- Output wheel that rolls a robot's upper arm about its length. It sits on the arm's hollow iron tube, between a taper roller bearing and a lock nut, and passes the nut's preload to the bearing.
- Datum: the bearing's rear face. The nut bears 78 mm behind it.
- The tube's seat is 124.09 mm, over a bore of 84 mm, from 2 mm ahead of the datum to 75 mm behind. A key 32 mm wide stands 7 mm proud, 34 to 66 mm behind.
- The mating pinion has 15 teeth of module 2.5, with a profile shift of +0.3, 40 to 79 mm behind. The centres are 163.75 mm apart.
- On the pinion's shaft, a wheel 171 mm in diameter turns 18 to 40 mm behind.
- Mesh play 0.02 mm, half from each gear. Eccentric bushes on the pinion's shaft shift the centres by up to 0.15 mm either way, to set it at assembly.
- Torque 1,324 N m rated, 3,000 N m peak; oil bath.
- 1,000 a year.

The centre distance gives 2 × 163.75 / 2.5 − 15 = 116 teeth. A shift of −0.3 offsets the pinion's +0.3.

The teeth are 35 mm wide and start 43 mm behind the bearing, 3 mm clear of the neighbouring wheel. At rated torque they carry 9.1 kN, and the contact pressure on the small pinion is about 1,250 MPa. Only hardened flanks last at that, hence 16MnCr5, hobbed, case-hardened and ground.

A hub reaches forward to the bearing. It is 152 mm in diameter, which leaves 2 mm to the neighbouring wheel and about 5 mm of wall at the keyway's corners. The wheel is 78 mm long and overhangs its seat at the nut's end, so the nut presses on the wheel and not on the tube.

The 124 mm bore is shrunk on with 0.09 mm. That fit should hold about 4,000 N m, and the key is the reserve. Once cold, it also grips the wheel along the tube with about 65 kN, so the nut must set the bearing's preload while the wheel is still warm and free to slide.

The model, in CadQuery:

```python
"""Axis 4 wheel. z = 0 is the nut's face, and the bearing's rear face, the brief's datum, lies at z = 78."""

from math import acos, cos, degrees, pi, radians, sin, tan
import cadquery as cq


def polar(r, angle):
    return r * cos(radians(angle)), r * sin(radians(angle))


PRESSURE_ANGLE = radians(20)


def flank(module, count, shift, thin, heights=(0, 0.06, 0.2, 0.42, 0.7, 1)):
    """An involute flank from root to tip, as (radius, half the tooth's angle there)."""
    pitch = module * count / 2
    base, root, tip = pitch * cos(PRESSURE_ANGLE), pitch + (shift - 1.25) * module, pitch + (shift + 1) * module
    involute = lambda r: tan(acos(base / r)) - acos(base / r)
    half = (module * (pi / 2 + 2 * shift * tan(PRESSURE_ANGLE)) - thin) / (2 * pitch) + involute(pitch)
    return [(r, degrees(half - involute(r))) for r in [root + (tip - root) * f for f in heights]]


def toothed(module, count, width, shift, thin):
    """A spur gear without its bore; a tooth stands on +X."""
    rise, step = flank(module, count, shift, thin), 360 / count
    profile = cq.Workplane("XY")
    for k in range(count):
        up, down = ([polar(r, k * step + way * a) for r, a in rise] for way in (-1, 1))
        profile = profile.lineTo(*up[0]) if k else profile.moveTo(*up[0])
        profile = (
            profile.spline(up[1:], includeCurrent=True)
            .lineTo(*down[-1])
            .spline(down[-2::-1], includeCurrent=True)
        )
    return profile.close().extrude(width)


MODULE, COUNT, WIDTH, SHIFT = 2.5, 116, 35, -0.3
SET_THIN = 0.01  # this gear's share of the backlash
HUB, BORE, LENGTH = 152, 124, 78  # its hub reaches past the wheel on the pinion's shaft
EDGE = 0.8
KEY_WIDE, KEY_HIGH, KEY_SUNK = 32, 18, 11  # DIN 6885, on the shaft's +X side; the keyway runs right through the wheel
KEYWAY_TOP = BORE / 2 + KEY_HIGH - KEY_SUNK + 0.3

gear = (
    toothed(MODULE, COUNT, WIDTH, SHIFT, SET_THIN)
    .faces(">Z")
    .workplane(origin=(0, 0, 0))
    .circle(HUB / 2)
    .extrude(LENGTH - WIDTH)
    .faces(">Z")
    .workplane(origin=(0, 0, 0))
    .hole(BORE)
)

# both ends of the bore and the hub's outer rim
gear = gear.edges("%CIRCLE and (<Z or >Z)").chamfer(EDGE)

keyway = cq.Workplane("XY").box(KEYWAY_TOP, KEY_WIDE, LENGTH, centered=(False, True, False))

result = gear.cut(keyway)
```
